- Datum: output axis at (0, 0), rim of the gearcase at z = 0, z up; mm.
- The part closes a small spur gearcase, carries its motor and holds the upper ends of the gears' axes.
- Gearcase: oblong about (0, 0) and (35.5, 0), 26.5 wide outside and 23.0 inside at the rim. Screw bosses 4.9 across, for 2.2 screws, at (20, ±14.8).
- Output gear: acetal stub, 3.5 across, shoulder at z = -2.6, end at z = 0.3. A gate mark up to 0.5 high may stand in the middle of its end.
- Two fixed steel pins, 2.0 across, at (12, 0) and (24, 0), end at z = 0.8. The gears on them reach z = -5.5 and z = -2.1.
- Motor above, shaft down at (35.5, 0): boss 6.2 x 1.6, M2.5 threads at (35.5, ±8.5), 44 g.
- Each pin sees up to 25 N at a stall, shared with the case.
- Greased inside; 120,000 a year.

The cover places the output stub, the upper end of the first pin and the motor, so all seats are moulded in one piece. It holds the second pin only sideways; that pin's distance from the first is set by the case. Nylon is chosen because the acetal stub turns directly in it.

The plate is 2 mm thick. A rim 1.3 mm deep enters the case with 0.1 mm of play a side and is chamfered to find its way.

- Stub: a bore of 3.65 mm, with a small pocket in its floor where the gate mark turns freely.
- Pins: the first enters a 2.05 mm hole. The second enters a slot 2.5 mm long toward the first, so that a small error in spacing does not jam the cover. Both mouths are chamfered, and the bosses end 0.2 mm above the gears.
- Motor: a 6.3 mm hole centres its boss, and two screws come from inside. The rim is cut back round their heads.

About 1.1 mm of plate stays over the pins, which shuts them in.

The model, in OpenSCAD:

```openscad
// Gearcase cover.

$fn = 96;
eps = 0.01;

FINE_DRAFT = 0.6;
PLAY = 0.2;  // between moulded pieces that run on each other
LEAD_IN = 0.4;  // chamfers that guide a piece in
COVER_SCREW = [2.2, 6.5, 4.2, 1.83];
MOTOR_SCREW = [2.5, 5, 5, 2.1];
SMALL_BOSS_D = 5.2;
MOTOR_BOSS = [6.2, 1.6];
MOTOR_HOLES = [[8.5, 0], [-8.5, 0]];
PLATE_T = 2;  // whatever a motor is screwed to
MODULE = 0.5;
SUN_TEETH = 10;
SPUR_TEETH = 36;
CLUSTER_TEETH = 12;
GATE_ROOM = 0.5;  // a gate leaves a vestige up to this high, which must lie free
CASE_W = 26.8;
CASE_H = 15.6;
CASE_WALL = 2;
CLUSTER_X = [for (k = [1, 2]) k * MODULE * (SPUR_TEETH + CLUSTER_TEETH) / 2];
BRUSH_MOTOR_X = CLUSTER_X[1] + MODULE * (SPUR_TEETH + SUN_TEETH) / 2;
CASE_SCREWS = [[20, 14.8], [20, -14.8]];
CASE_SPIGOT = 1.3;
STUB_D = 3.5;
STUB_SEAT_Z = [-2.4, 0.5];  // the stub's bearing, from the cover's underside
STUB_RELIEF_D = 1.9;  // a pocket in the bearing's floor over the gear's gate
CLUSTER_Z = [2.3, 5.7];
CLUSTER_PINION_W = 4.8;
CLUSTER_W = 3;
PIN_D = 2;
PIN_L = 18;
PIN_Z = -1.6;
PIN_BOSS_D = 4.4;
// the cover takes the first pin in a hole, and the second in a slot toward it
PIN_SEAT_D = PIN_D + 0.05;
PIN_SLOT_L = PIN_D + 0.5;

mouths = [for (z = CLUSTER_Z) z + CLUSTER_PINION_W + CLUSTER_W + PLAY - CASE_H];
floor_z = PIN_Z + PIN_L + 0.1 - CASE_H;

function clearance(screw) = screw[0] + 0.3;

// A round post under the plate, d across at its root, that narrows toward its mouth.
module post(d, mouth, draft = FINE_DRAFT) {
    translate([0, 0, mouth])
        cylinder(h = eps - mouth, d1 = d - 2 * (eps - mouth) * tan(draft), d2 = d);
}

// A hole that opens downward at z0 and ends at z1.
module bore(d, z0, z1) {
    translate([0, 0, z0 - eps])
        cylinder(h = z1 - z0 + eps, d = d);
}

// Chamfers the mouth of a hole that runs up from there.
module lead_in(d, mouth, size = LEAD_IN) {
    translate([0, 0, mouth - eps])
        cylinder(h = size + 0.05 + eps, d1 = d + 2 * (size + eps), d2 = d - 0.1);
}

module case_plan(inset = 0, bosses = false) {
    hull()
        for (x = [0, BRUSH_MOTOR_X])
            translate([x, 0]) circle(d = CASE_W - 2 * inset);
    if (bosses)
        hull()
            for (at = CASE_SCREWS)
                translate(at) circle(d = SMALL_BOSS_D);
}

// The places of the motor's screws.
module at_motor_screws() {
    translate([BRUSH_MOTOR_X, 0, 0])
        rotate([0, 0, 90])
            for (at = MOTOR_HOLES)
                translate(at) children();
}

module spigot() {
    r = CASE_W / 2 - CASE_WALL;
    difference() {
        hull()
            for (x = [0, BRUSH_MOTOR_X])
                translate([x, 0, -CASE_SPIGOT]) {
                    cylinder(h = LEAD_IN, r1 = r - LEAD_IN, r2 = r);
                    translate([0, 0, LEAD_IN])
                        cylinder(h = CASE_SPIGOT - LEAD_IN + eps, r = r);
                }
        translate([0, 0, -CASE_SPIGOT - eps])
            linear_extrude(CASE_SPIGOT + 3 * eps)
                case_plan(CASE_WALL + CASE_SPIGOT);
        at_motor_screws()
            bore(MOTOR_SCREW[2] + 2, -CASE_SPIGOT, 2 * eps);
    }
}

module cover() {
    difference() {
        union() {
            linear_extrude(PLATE_T) case_plan(0.15, true);
            spigot();
            post(STUB_D + 3, STUB_SEAT_Z[0], 0);
            for (i = [0, 1])
                translate([CLUSTER_X[i], 0, 0]) post(PIN_BOSS_D, mouths[i]);
        }

        bore(STUB_D + 0.15, STUB_SEAT_Z[0], STUB_SEAT_Z[1]);
        lead_in(STUB_D + 0.15, STUB_SEAT_Z[0]);
        bore(STUB_RELIEF_D, STUB_SEAT_Z[1], STUB_SEAT_Z[1] + GATE_ROOM);

        translate([CLUSTER_X[0], 0, 0]) {
            bore(PIN_SEAT_D, mouths[0], floor_z);
            lead_in(PIN_SEAT_D, mouths[0]);
        }

        // the slot, and its lead-in
        translate([CLUSTER_X[1], 0, 0]) {
            shift = (PIN_SLOT_L - PIN_SEAT_D) / 2;
            hull()
                for (x = [-shift, shift])
                    translate([x, 0, 0]) bore(PIN_SEAT_D, mouths[1], floor_z);
            hull()
                for (x = [-shift, shift])
                    translate([x, 0, 0]) lead_in(PIN_SEAT_D, mouths[1]);
        }

        // holes for the motor's boss and its two screws
        translate([BRUSH_MOTOR_X, 0, 0])
            bore(MOTOR_BOSS[0] + 0.1, 0, PLATE_T + eps);
        at_motor_screws()
            bore(clearance(MOTOR_SCREW), 0, PLATE_T + eps);

        for (at = CASE_SCREWS)
            translate(at) bore(clearance(COVER_SCREW), 0, PLATE_T + eps);
    }
}

cover();
```
